Design the domed cover of an indoor robot, 50 a year, to be painted and wiped with disinfectant; heights are from the floor and bearings from straight ahead. Its foot, 504 mm across and 3 mm thick, sits in a rubber rim at 33; a separate neck, 160 mm across, closes its top at about 415, where the surface falls at 39 degrees; inside, it swings up to 8 mm round a 380 mm deck at 250. It needs 23 mm ports for range sensors at 130 (bearings 12, 36 and 60 each way) and at 370 ahead, 26 mm ports at 190 (0 and 24 each way), two 3 mm locating holes 24 apart at 39.5 for each of four brackets (56 and 124 each way), two 3.5 mm lead holes at 38 (82 and 98 to the right), and a rear opening for a hatch 235 mm wide, from 96 to 391. People may push it with 130 N.

An injection mould this size can't be repaid by 50 covers a year, so the dome is vacuum formed from ABS sheet over a raised tool and finishes 3 mm thick.

The form follows from release and room. The foot leans in 3 degrees, so the part lifts off the tool. A skirt of 1,300 mm radius stays steep up to 146 mm and then turns into a 400 mm shoulder. At deck height the inside is still about 208 mm from the axis, 18 clear of the deck and well beyond the swing. A short cone ends at the 160 mm crown hole, so the sheet is drawn 382 mm deep and no narrow neck has to be formed.

All holes are drilled in a jig, the ports and lead holes square to the skin and the locating holes level. Crown and hatch opening are routed. The hatch opening is cut in one direction, tilted 25 degrees upward, so the hatch pulls straight off, with a 1 mm gap all round.

The part in FreeCAD (millimetres):

```python
"""Dome."""

import FreeCAD as App
import Part
from FreeCAD import Vector
from math import acos, asin, atan2, cos, degrees, hypot, radians, sin, sqrt

FOOT_R, FOOT_Z, LEAN = 252, 33, 3
SKIRT_ARC, SKIRT_END, SHOULDER_ARC, NECK_ARC = 1300, 8, 400, 120
WALL = 3
POLE_D = 68
NECK_Z = 503
HEIGHT = 1260
CROWN_D = 160
HATCH_EDGE, HATCH_CORNER, HATCH_GAP, HATCH_TILT = [(114, 96), (114, 230), (61, 391)], 8, 1, 25
SONAR_Z = 130
SONAR_BEARINGS = (-60, -36, -12, 12, 36, 60)
SONAR_HOLE = 23
UPPER_SONAR_Z = 370  # this sensor looks up and ahead, for table tops and bed frames
DEPTH_Z = 190
DEPTH_BEARINGS = (24, 0, -24)
DEPTH_HOLE = 26
STRIP_BEARINGS = (278, 262)
STRIP_Z = 38
STRIP_HOLE = 3.5
SHELL_BEARINGS = (56, 124, 236, 304)
PIP_Z, PIP_PITCH, PIP_HOLE = 39.5, 24, 3  # each bracket is located in two holes of the dome, behind the rim
SIDES = (1, -1)


def polar(centre, radius, angle):
    """A point in the XZ plane, at an angle above X as seen from the centre."""
    return centre + Vector(cos(radians(angle)), 0, sin(radians(angle))) * radius


def toward(start, target, distance):
    way = target - start
    return start + way * (distance / way.Length)


def arc(centre, start, end):
    """The shorter arc round a centre."""
    middle = toward(centre, (start + end) * 0.5, (start - centre).Length)
    return Part.Arc(start, middle, end).toShape()


def crossing(a, radius_a, b, radius_b, near):
    """Where two circles in the XY plane cross, at the place nearest to a point."""
    way = b - a
    span = way.Length
    along = (span ** 2 + radius_a ** 2 - radius_b ** 2) / (2 * span)
    across = sqrt(radius_a ** 2 - along ** 2)
    foot = a + way * (along / span)
    square = Vector(-way.y, way.x, 0) * (across / span)
    return min((foot + square, foot - square), key=lambda p: (p - near).Length)


SKIRT_CENTRE = polar(Vector(FOOT_R, 0, FOOT_Z), -SKIRT_ARC, LEAN)
SHOULDER_CENTRE = polar(SKIRT_CENTRE, SKIRT_ARC - SHOULDER_ARC, SKIRT_END)
NECK_CENTRE = polar(Vector(POLE_D / 2, 0, NECK_Z), NECK_ARC, LEAN)
ACROSS, RISE = NECK_CENTRE.x - SHOULDER_CENTRE.x, NECK_CENTRE.z - SHOULDER_CENTRE.z
CONE_LEAN = degrees(atan2(RISE, ACROSS) - acos((SHOULDER_ARC + NECK_ARC) / hypot(ACROSS, RISE)))
HATCH_PLANE = App.Placement(Vector(0, 0, 0), App.Rotation(Vector(1, 0, 0), 90 - HATCH_TILT))


def skin(z, inset=0):
    """Radius and lean of the dome at a height below its neck."""
    low = z < polar(SKIRT_CENTRE, SKIRT_ARC - inset, SKIRT_END).z
    centre, radius = (SKIRT_CENTRE, SKIRT_ARC - inset) if low else (SHOULDER_CENTRE, SHOULDER_ARC - inset)
    lean = degrees(asin((z - centre.z) / radius))
    return polar(centre, radius, lean).x, lean


def radial(bearing, radius, z, lean=0):
    """A place round the dome's axis: Z points out, Y down."""
    turn = App.Placement(Vector(0, 0, 0), App.Rotation(Vector(0, 0, 1), bearing))
    return turn * App.Placement(Vector(0, radius, z), App.Rotation(Vector(1, 0, 0), lean - 90))


def on_dome(bearing, z):
    """A place on the dome's skin: Z points out of it, Y down its slope."""
    radius, lean = skin(z)
    return radial(bearing, radius, z, lean)


def dome_line(inset=0):
    """Foot, edges and neck of the line that lies inset under the dome's skin."""
    foot = Vector(skin(FOOT_Z, inset)[0], 0, FOOT_Z)
    knee = polar(SKIRT_CENTRE, SKIRT_ARC - inset, SKIRT_END)
    shoulder = polar(SHOULDER_CENTRE, SHOULDER_ARC - inset, CONE_LEAN)
    neck = polar(NECK_CENTRE, -NECK_ARC - inset, CONE_LEAN)
    edges = [
        arc(SKIRT_CENTRE, foot, knee),
        arc(SHOULDER_CENTRE, knee, shoulder),
        Part.makeLine(shoulder, neck),
    ]
    return foot, edges, neck


def dome_body():
    """The dome's wall, from its foot to a neck that lies within the crown's bore."""
    foot, outside, neck = dome_line()
    inner_foot, inside, inner_neck = dome_line(WALL)
    top, rim = Part.makeLine(neck, inner_neck), Part.makeLine(inner_foot, foot)
    profile = Part.Wire(outside + [top] + inside[::-1] + [rim])
    return Part.Face(profile).revolve(Vector(0, 0, 0), Vector(0, 0, 1), 360)


def hatch_outline(grow=0):
    """The hatch's edge as seen square to its chord."""

    def seen(x, z):
        spot = HATCH_PLANE.inverse().multVec(Vector(x, -sqrt(skin(z)[0] ** 2 - x * x), z))
        return Vector(spot.x, spot.y, 0)

    foot, waist, top = HATCH_EDGE
    side = Part.Circle(*[seen(x, z) for x, z in HATCH_EDGE])
    ends, corners, side_ends = [], [], []
    # the foot bulges out of the hatch, the top bulges into it
    for (x, z), bulge in ((foot, 1), (top, -1)):
        end = Part.Circle(seen(-x, z), seen(0, z), seen(x, z))
        corner = crossing(
            side.Center, side.Radius - HATCH_CORNER,
            end.Center, end.Radius - bulge * HATCH_CORNER,
            seen(x, z),
        )
        on_side = toward(side.Center, corner, side.Radius + grow)
        on_end = toward(end.Center, corner, end.Radius + bulge * grow)
        ends.append(arc(end.Center, Vector(-on_end.x, on_end.y, 0), on_end))
        corners.append(arc(corner, on_end, on_side))
        side_ends.append(on_side)
    half = [corners[0], arc(side.Center, *side_ends), corners[1]]
    other_half = [e.mirror(Vector(0, 0, 0), Vector(1, 0, 0)) for e in reversed(half)]
    return Part.Face(Part.Wire([ends[0]] + half + [ends[1]] + other_half))


def hatch_prism(grow):
    prism = hatch_outline(grow).extrude(Vector(0, 0, FOOT_R))
    place = HATCH_PLANE * App.Placement(Vector(0, 0, FOOT_R / 2), App.Rotation())
    return prism.transformed(place.toMatrix())


SONARS = [on_dome(b, SONAR_Z) for b in SONAR_BEARINGS] + [on_dome(0, UPPER_SONAR_Z)]
STRIP_LEADS = [on_dome(b, STRIP_Z) for b in STRIP_BEARINGS]
PIPS = [
    radial(b, sqrt(skin(PIP_Z)[0] ** 2 - x * x), PIP_Z) * App.Placement(Vector(x, 0, 0), App.Rotation())
    for b in SHELL_BEARINGS
    for x in [i * PIP_PITCH / 2 for i in SIDES]
]
DEPTHS = [on_dome(b, DEPTH_Z) for b in DEPTH_BEARINGS]
DOME_HOLES = [(SONARS, SONAR_HOLE), (DEPTHS, DEPTH_HOLE), (STRIP_LEADS, STRIP_HOLE), (PIPS, PIP_HOLE)]

dome = dome_body()
dome = dome.cut(Part.makeCylinder(CROWN_D / 2, HEIGHT))
dome = dome.cut(hatch_prism(HATCH_GAP / 2))
for places, hole in DOME_HOLES:
    drill = Part.makeCylinder(hole / 2, 4 * WALL, Vector(0, 0, -2 * WALL))
    for place in places:
        dome = dome.cut(drill.transformed(place.toMatrix()))

result = dome
Part.show(result)
```
